- Job: the clear top of a round display box, through which a small mechanism is watched.
- Datum: the top face of the box's wall, a ring from 31.4 to 32.8 mm in radius. The part lies on it.
- A rim surrounds the part with a bore of 65.3 mm. The rim's lip, open to 57.7 mm, is pressed down until it clamps the part.
- The highest piece of the mechanism is 2.4 mm below the datum and must not be touched.
- Load: a hand pressing on the middle with 50 N.
- Dry rooms, 10 to 35 °C; wiped with a cloth.
- 100,000 a year.

The part must stay clear and flat, and sag less than 2.4 mm under 50 N. I mould it in acrylic in a polished tool, with the gate on the edge, where the rim's lip hides the mark.

Thickness follows from the sag. Freely supported at 31.4 mm radius, a disc sags about 0.52 × 50 × 31.4²/(3,000 × t³). At 2 mm that is 1.1 mm. At 1.5 mm it would be 2.5 mm, and the disc would touch the mechanism.

The diameter is 65.1 mm, which leaves 0.1 mm a side in the rim's bore, so the rim centres the disc without squeezing it. It overlaps the wall by 1.1 mm all round. The edge has 1° of draft and both faces are plain.

The model, in CadQuery:

```python
"""Window."""

from math import radians, tan
import cadquery as cq

WALL = 2
WINDOW_R = 32.55


def frustum(d, start, end, draft):
    """A round disc about z, d across at its start and narrower toward its end."""
    end_r = d / 2 - abs(end - start) * tan(radians(draft))
    return (
        cq.Workplane("XZ")
        .polyline([(0, start), (d / 2, start), (end_r, end), (0, end)])
        .close()
        .revolve(360, (0, 0, 0), (0, 1, 0))
    )


result = frustum(2 * WINDOW_R, 0, WALL, 1)
```
